A soft lithium pouch cell powers our toy. It needs a bed that keeps screws, solder points and the speaker away from it, also when the toy is dropped.

The cell is 5 mm thick, 22 mm wide and 12 mm high, and stands on edge. Take the underside of the circuit board above it as zero. The board is screwed down and carries a foam pad, 3 mm thick, that should press lightly on the cell's top, about 2.1 mm below the board. The speaker's back lies at -15.6 mm. There is room for 5 mm on either side of the cell's middle plane, and for 27 mm across the width. Ribs in the lower shell carry the bed's underside at -15.3 mm and, up to -8.7 mm, hold its walls with 0.08 mm of play on each side. Three leads, 2.4 mm wide side by side, leave the cell's right end at -5.6 mm.

Pouch cells swell a little with age, and sharp corners cut them. 100,000 a year.

The cell must be shielded on all sides, but the board is already there as a lid. A deep, open tub under it is enough, moulded in ABS. The board is 21.4 mm wide and the pocket 23 mm at the rim, so a slit of 0.8 mm stays open at each end; the toy's thinnest screw is 1.7 mm and can't pass it. The notch for the leads is a wider opening, and faces the shell's plain wall.

The pocket is 5.6 x 22.6 mm at the floor, 0.6 mm larger than the pouch each way, so that it can swell. Its walls lean outward by 0.8 degrees to leave the mould. The pocket's inside corners have a 0.6 mm radius, so that they do not cut the pouch.

The walls and floor are 1.2 mm thick. The floor's top is 14.1 mm under the board, which puts the cell's top at the right height for the pad. The underside clears the speaker by 0.3 mm. The rim stops 0.08 mm short of the board, so the board rests on its own screw posts.

A notch in the right end, 3 mm wide and 7.5 mm deep, lets the leads out. Its sides lean by 3 degrees, so the mould's core can form it without a slide. Its edges toward the pouch are only about 0.4 mm from the pouch's end, and if they were square, they could cut it in a drop. So they have a 0.3 mm radius, which the core forms too. The notch's bottom corners have a 0.6 mm radius, so that this rounding runs past them without a break.

The part in build123d (millimetres):

```python
"""Cell tray. A bed for the pouch, over the speaker; the board is its lid.

The board's underside is at z = 5.2, the cell's middle plane at x = -15.1, and its right end toward +y.
"""

import math
from build123d import *

DRAFT = 0.8
SLOPE = math.tan(math.radians(DRAFT))
SNUG = 0.08  # gap between the rim and the board
GAP = 0.2  # how far the notch's cutter reaches past the wall, and a margin for picking edges
CELL = (5.0, 22.0, 12.0)
CELL_X = -15.1
CELL_Z = -8.9
TRAY_ROOM, TRAY_WALL, TRAY_NOTCH = 0.6, 1.2, (3.0, 7.5, 3)  # room for the pouch to swell, and the notch for its leads: width, depth, lean of its sides
TRAY_COVE = TRAY_WALL / 2
NOTCH_ROUND = 0.3  # radius of the notch's edges toward the pouch, which they could cut
BOARD_Z = 5.2
TRAY_RIM = BOARD_Z - SNUG


def tray_notch():
    """Its back leans like its sides, and lies just outside the tray's wall."""
    wide, deep, lean = TRAY_NOTCH
    with BuildPart() as notch:
        with BuildSketch(Plane((CELL_X, (CELL[1] + TRAY_ROOM) / 2 + TRAY_WALL + GAP, TRAY_RIM - deep))):
            Rectangle(wide, 2 * TRAY_WALL, align=(Align.CENTER, Align.MAX))
        extrude(amount=deep + 1, taper=-lean)
        fillet(notch.edges().group_by(Axis.Z)[0].group_by(Axis.Y)[1], TRAY_COVE)  # the bottom corners
    return notch.part


def tray_tub(grow):
    """The room in the cell's tray with its corners rounded, grown all round."""
    floor = CELL_Z - grow
    with BuildPart() as tub:
        with BuildSketch(Plane((CELL_X, 0, floor))):
            Rectangle(*(size + TRAY_ROOM + 2 * grow * (1 - SLOPE) for size in CELL[:2]))
        extrude(amount=TRAY_RIM - floor, taper=-DRAFT)
        fillet(tub.edges().filter_by_position(Axis.Z, floor - GAP, TRAY_RIM - GAP), TRAY_COVE + grow)
    return tub.part


with BuildPart() as tray:
    add(tray_tub(TRAY_WALL))
    add([tray_tub(0), tray_notch()], mode=Mode.SUBTRACT)
    # Round the notch's edges toward the pouch
    half, end, foot = TRAY_NOTCH[0] / 2 + 2 * GAP, (CELL[1] + TRAY_ROOM) / 2, TRAY_RIM - TRAY_NOTCH[1]
    near = tray.edges().filter_by_position(Axis.X, CELL_X - half, CELL_X + half).filter_by_position(Axis.Y, end, end + 2 * GAP)
    fillet(near.filter_by_position(Axis.Z, foot - GAP, TRAY_RIM - GAP), NOTCH_ROUND)

result = tray.part
```
